- One foot of a walking toy robot. The same part serves left and right, turned half round.
- Datum: centre of the foot, z = 0 on the table.
- The leg stands on it at z = 8. Its tabs, 3 × 0.25, come down at x 4.1 and −4.4, y ±8.
- A 0.5 thick steel strip comes down inside the leg at x −2.25 and steps on the table. At z = 8 it moves within y ±8.8. The foot must guide it sideways.
- A flat closing plate, 0.25 thick, goes underneath and must be held.
- Room: the feet stand at 34.5 centres; length up to 62.
- Load: the toy's full weight, 1 N.
- Smooth tabletop, bare hands, coloured finish.
- Needed: 4,000 a year.

A hollow shell with a closed top and smooth sides suits drawing, so the foot is pressed from 0.25 mm DC01. Six sides, 55.5 mm long and 28.9 mm at the widest, give a long stance and still leave 5.6 mm between the feet. The upper walls lean 6° above a stepped rim, and the top edge has a 1 mm radius.

The rim ends 0.5 mm above the table. That leaves room for the closing plate and, below it, four tabs folded inward, 5 mm wide. The robot stands on these tabs, two near each end.

The top has four slots for the leg's tabs, folded inside before the plate goes on. A fifth slot, 1.3 × 25 mm, guides the strip with 0.4 mm of play a side and is long enough never to touch its edges. It leaves 1.2 mm of metal beside the nearest leg slots.

The part in FreeCAD (millimetres):

```python
"""Foot."""

import FreeCAD as App
import Part
from FreeCAD import Vector
from math import cos, radians, sin, tan

TIN = 0.25
FOLD = 0.125  # inside radius of tabs that are folded after fitting
PLAY = 0.125  # between a tab and each side of its slot
TAB_W, TAB_CORNER = 3, 0.6
FOOT_TOP = 8
FOOT_L, FOOT_W, TOE_W = 55.5, 30, 14
TOE_R, FOOT_SIDE_R = 2.7, 14
SKIRT_TOP, FOOT_STEP, FOOT_DRAFT = 2.3, 0.9, 6
FOOT_EDGE_R, STEP_OUT_R, STEP_IN_R = 1, 0.9, 0.6
FOOT_TAB_W, FOOT_TAB_REACH, FOOT_TAB_AT = 5, 3, 0.7  # at a share of the long side
LEG_X = 17.25
LEG_W = 8.5
LEG_TAB_Y = 8  # the leg's tabs, through the foot's top
STRIP_X = 15
FOOT_SLOT_W, FOOT_SLOT_L = 1.3, 25  # guides the strip
Z = Vector(0, 0, 1)
SIDES = (1, -1)


def outline(corners, level=0, inset=0):
    """A wire through corners (x, y) or (x, y, radius), moved inward by inset."""
    points, turns = [Vector(c[0], c[1], level) for c in corners], []
    for k, corner in enumerate(corners):
        here, radius = points[k], corner[2] - inset if len(corner) > 2 else 0
        back = (points[k - 1] - here).normalize()
        on = (points[(k + 1) % len(points)] - here).normalize()
        half = back.getAngle(on) / 2
        middle = (back + on).normalize()
        here = here + middle * (inset / sin(half))
        crest = here + middle * (radius * (1 / sin(half) - 1)) if radius else None
        turns.append((here + back * (radius / tan(half)), crest, here + on * (radius / tan(half))))
    edges = []
    for (start, crest, end), following in zip(turns, turns[1:] + turns[:1]):
        if crest is not None:
            edges.append(Part.Arc(start, crest, end).toShape())
        if (following[0] - end).Length > 1e-6:
            edges.append(Part.LineSegment(end, following[0]).toShape())
    return Part.Wire(edges)


def tab(at, out, over, width, reach, t=TIN, r=FOLD, corner=TAB_CORNER):
    """A tab that leaves a sheet's edge along out, passes through another piece and is folded toward over."""
    knee = TIN + t / 2
    section = outline([(-t, -t / 2), (knee + t / 2, -t / 2, r + t), (knee + t / 2, reach),
                       (knee - t / 2, reach), (knee - t / 2, t / 2, r), (-t, t / 2)], -width / 2)
    strip = Part.Face(section).extrude(Z * width)
    tips = [Vector(knee, reach, side * width / 2) for side in SIDES]
    ends = [e for e in strip.Edges if any((e.CenterOfMass - tip).Length < 1e-4 for tip in tips)]
    strip = strip.makeFillet(corner, ends)
    strip.Placement = App.Placement(at, App.Rotation(out, over, out.cross(over), "XYZ"))
    return strip


FOOT_RIM = 2 * TIN  # the rim stands on the sole, and the sole on the folded tabs
FOOT_CORNERS = [(FOOT_W / 2, 0, FOOT_SIDE_R), (TOE_W / 2, FOOT_L / 2, TOE_R), (-TOE_W / 2, FOOT_L / 2, TOE_R),
                (-FOOT_W / 2, 0, FOOT_SIDE_R), (-TOE_W / 2, -FOOT_L / 2, TOE_R), (TOE_W / 2, -FOOT_L / 2, TOE_R)]
LEG_TABS = [(x, side * LEG_TAB_Y) for x in (LEG_W / 2 - TIN / 2, -LEG_W / 2 - TIN / 2) for side in SIDES]
SLOT_W, SLOT_L = TIN + 2 * PLAY, TAB_W + 2 * PLAY


def foot_tabs():
    """The middle of the skirt at each tab, and the way into the foot."""
    places = []
    for across in SIDES:
        for along in SIDES:
            widest = Vector(across * FOOT_W / 2, 0, 0)
            toe = Vector(across * TOE_W / 2, along * FOOT_L / 2, 0)
            inward = Z.cross(toe - widest).normalize() * (across * along)
            places.append((widest + (toe - widest) * FOOT_TAB_AT + inward * (TIN / 2), inward))
    return places


def foot_form(depth):
    """The foot's form from the rim up, at a depth below its outer surface."""
    step_top = SKIRT_TOP + FOOT_STEP
    bends = [(0, SKIRT_TOP), (FOOT_STEP, step_top),
             (FOOT_STEP + (FOOT_TOP - step_top) * tan(radians(FOOT_DRAFT)), FOOT_TOP)]
    slopes = (0, 45, FOOT_DRAFT, 90)  # of the wall below and above each bend, from upright
    rings = []
    for (inset, level), below, above in zip(bends, slopes, slopes[1:]):
        lean = radians(below + above) / 2
        mitre = depth / cos(radians(above - below) / 2)
        rings.append((level - mitre * sin(lean), inset + mitre * cos(lean)))

    skirt = Part.Face(outline(FOOT_CORNERS, FOOT_RIM, depth)).extrude(Z * (rings[0][0] - FOOT_RIM))
    upper = Part.makeLoft([outline(FOOT_CORNERS, level, inset) for level, inset in rings], True, True)
    form = skirt.fuse(upper).removeSplitter()
    for level, radius in ((rings[2][0], FOOT_EDGE_R - depth), (rings[0][0], STEP_OUT_R - depth),
                          (rings[1][0], STEP_IN_R + depth)):
        edges = [e for e in form.Edges if all(abs(v.Z - level) < 0.01 for v in e.Vertexes)]
        form = form.makeFillet(radius, edges)
    return form


def slot(x, y, width, length):
    """A cutter through the foot's top, centred on x, y."""
    return Part.makeBox(width, length, 3 * TIN, Vector(x - width / 2, y - length / 2, FOOT_TOP - 2 * TIN))


foot = foot_form(0).cut(foot_form(TIN))
tabs = [tab(at + Z * FOOT_RIM, Z * -1, inward, FOOT_TAB_W, FOOT_TAB_REACH) for at, inward in foot_tabs()]
foot = foot.multiFuse(tabs).removeSplitter()
slots = [slot(x, y, SLOT_W, SLOT_L) for x, y in LEG_TABS]
slots.append(slot(STRIP_X - LEG_X, 0, FOOT_SLOT_W, FOOT_SLOT_L))
foot = foot.cut(slots)

result = foot
Part.show(result)
```
